A battery-driven aircraft has a plug in its flank that cuts all power when pulled by hand. This part holds the plug's socket in the thin body skin.

- Skin: formed plastic, 1.0 mm thick, curved, with a 32 mm round hole. The hole's centre on the outer surface is the datum; the skin's surface file is supplied.
- Socket: 13 x 26 mm and 24 mm deep, centred in the hole, its face flush with the outside at the hole's centre. The 13 mm side runs along the body.
- Leads leave the socket's back; keep its last 10 mm free.
- Hand force on the plug: take 80 N, in or out.
- Stay within 30 mm of the hole's centre.
- The hole round the socket must be closed.
- 60 a year.

An 80 N push on a 1 mm skin has to be spread, so the holder is a 52 mm disc, 1.2 mm thick, that follows the skin's inside and is bonded to it. Outside the hole it laps 10 mm all round, about 1,320 mm2. Pushing the plug in loads that bond with 80 / 1,320 = 0.06 MPa. Pulling it out only presses the disc against the skin.

A 31.7 mm boss fills the hole, its flat end 0.3 mm below the socket's face. The skin curves away above and below the socket, and there the boss stands up to 1.4 mm proud. Behind it a collar with walls of 1.3 mm grips the socket to 12 mm deep, which leaves the back half free for the leads. The pocket is 0.12 mm larger than the socket each way, for glue. Sintering varies by 0.2 mm or so, more than that gap, so a tight pocket is filed until the socket slides in.

Sintered PA12 gives the double curve and the collar in one piece without a tool, which suits 60 a year.

CAD program (FreeCAD, mm):

```python
"""Isolator holder.

Built in the aircraft's axes: x across the body, y aft from the nose, z up from the seam between the body's two shells.
The hole's centre on the outer surface lies at (81.0, 476, -62.9).
"""

import math
import FreeCAD as App
import Part
from FreeCAD import Vector

POD = [  # station, half width, height, depth
    (0, 9, 12, 11), (6, 25, 22, 22), (15, 44, 32, 34), (30, 62, 43, 50), (50, 76, 52, 64), (75, 87, 60, 77),
    (110, 95, 67, 88), (150, 99, 72, 95), (200, 101, 75, 99), (280, 101, 78, 101), (360, 99, 81, 102),
    (450, 94, 82, 102), (550, 84, 78, 101), (620, 76, 72, 98), (700, 68, 63, 84), (800, 60, 54, 62),
    (900, 54, 47, 49), (1000, 48, 42, 41), (1170, 39, 33, 33), (1270, 31, 27, 27), (1345, 22, 21, 21)]
FULLNESS = {1: 2.3, -1: 3.0}  # of the back and of the belly
DRAFT = 3
WALL = 1.0
BOND = 0.12  # glue line
LINER = WALL + BOND
LEDGE = 1.2  # wall of the sintered liners
POWER_PLUG = (13, 26, 24)
ISOLATOR_AT = (476, 34)
ISOLATOR_HOLE = 32
DOWN = Vector(0, 0, -1)


def polar(radius, degrees):
    return radius * math.cos(math.radians(degrees)), radius * math.sin(math.radians(degrees))


def steps(first, last, count):
    return [first + (last - first) * k / count for k in range(count + 1)]


def row_at(rows, at):
    """The sizes at one place, on smooth curves through the rows that never overshoot them."""
    k = max(0, min(len(rows) - 2, sum(row[0] <= at for row in rows) - 1))
    step = rows[k + 1][0] - rows[k][0]
    t = (at - rows[k][0]) / step

    def slope(i, c):
        p, q = ((rows[j + 1][c] - rows[j][c]) / (rows[j + 1][0] - rows[j][0]) for j in (max(i - 1, 0), min(i, len(rows) - 2)))
        return 2 * p * q / (p + q) * step if p * q > 0 else 0

    return [(1 - t) ** 2 * ((1 + 2 * t) * rows[k][c] + t * slope(k, c)) + t * t * ((3 - 2 * t) * rows[k + 1][c] + (t - 1) * slope(k + 1, c))
            for c in range(1, len(rows[0]))]


def outline(*runs):
    """A closed wire: a spline through each run of points, and a straight line over each gap between runs."""
    edges = []
    for run, following in zip(runs, runs[1:] + runs[:1]):
        spline = Part.BSplineCurve()
        spline.interpolate(Points=run, Parameters=[float(k) for k in range(len(run))])
        edges.append(spline.toShape())
        edges.append(Part.LineSegment(run[-1], following[0]).toShape())
    return Part.Wire(edges)


def block(x0, x1, y0, y1, z0, z1):
    return Part.makeBox(x1 - x0, y1 - y0, z1 - z0, Vector(x0, y0, z0))


def rod(diameter, start, way, length):
    return Part.makeCylinder(diameter / 2, length, start, way)


def pod_point(y, side, angle, inset=0):
    """A point of the back (side 1) or belly (-1), so many degrees round from the seam at +x, inset under the skin."""
    def skin(y, angle):
        half, high, deep = row_at(POD, y)
        c, s = polar(1, min(max(angle, 0), 180))
        r = (abs(c) ** FULLNESS[side] + abs(s) ** FULLNESS[side]) ** (-1 / FULLNESS[side])
        z = (high if side > 0 else deep) * r * s
        return Vector((half - z * math.tan(math.radians(DRAFT))) * r * c, y, side * z)

    along = skin(y, angle + 0.5) - skin(y, angle - 0.5)
    normal = Vector(along.z, 0, -along.x).normalize() * side
    flare = (skin(y + 0.5, angle) - skin(y - 0.5, angle)).dot(normal)
    point = skin(y, angle) - normal * (inset * math.hypot(1, flare))
    return point if 0 < angle < 180 else Vector(point.x, y, 0)


def pod_spot(y, side, angle):
    """A placement that touches the skin, with z pointing out."""
    along = pod_point(y + 0.5, side, angle) - pod_point(y - 0.5, side, angle)
    across = pod_point(y, side, angle + 0.5) - pod_point(y, side, angle - 0.5)
    out = along.cross(across) * side
    return App.Placement(pod_point(y, side, angle), App.Rotation(along, out.cross(along), out, "ZXY"))


def pod_curve(y, side, inset, rim=0):
    points = [pod_point(y, side, angle, inset) for angle in steps(0, 180, 20)]
    return [p if p.z else p + Vector(0, 0, side * rim) for p in points]


def stations(front, back):
    """Places for sections, closer together toward the nose."""
    first, last = math.sqrt(front + 14), math.sqrt(back + 14)
    return [root * root - 14 for root in steps(first, last, max(6, round(2.2 * (last - first))))]


def pod_wall(side, outer, inner, front, back):
    """The layer between two insets, on one side of the seam."""
    sections = [outline(pod_curve(y, side, outer, -BOND), pod_curve(y, side, inner, -BOND)[::-1]) for y in stations(front, back)]
    return Part.makeLoft(sections, True, False, False, 8)


ISOLATOR_SPOT = pod_spot(ISOLATOR_AT[0], -1, ISOLATOR_AT[1])


def make_isolator_holder():
    """Holds the isolator's socket in the flank under the wing, and spreads the plug's pull."""
    at, (w, h, deep) = ISOLATOR_SPOT.toMatrix(), POWER_PLUG
    holder = pod_wall(-1, LINER, LINER + LEDGE, ISOLATOR_AT[0] - 40, ISOLATOR_AT[0] + 40)
    holder = holder.common(rod(ISOLATOR_HOLE + 20, Vector(0, 0, 2), DOWN, 12).transformed(at))
    plate = rod(ISOLATOR_HOLE - 0.3, Vector(0, 0, -0.3), DOWN, 3.2).transformed(at)
    socket = block(-w / 2 - 1.4, w / 2 + 1.4, -h / 2 - 1.4, h / 2 + 1.4, -deep / 2, -2.5).transformed(at)
    holder = holder.multiFuse([plate, socket]).removeSplitter()
    plug = block(-(w + BOND) / 2, (w + BOND) / 2, -(h + BOND) / 2, (h + BOND) / 2, -deep, 1).transformed(at)
    return holder.cut(plug)


result = make_isolator_holder()
Part.show(result)
```
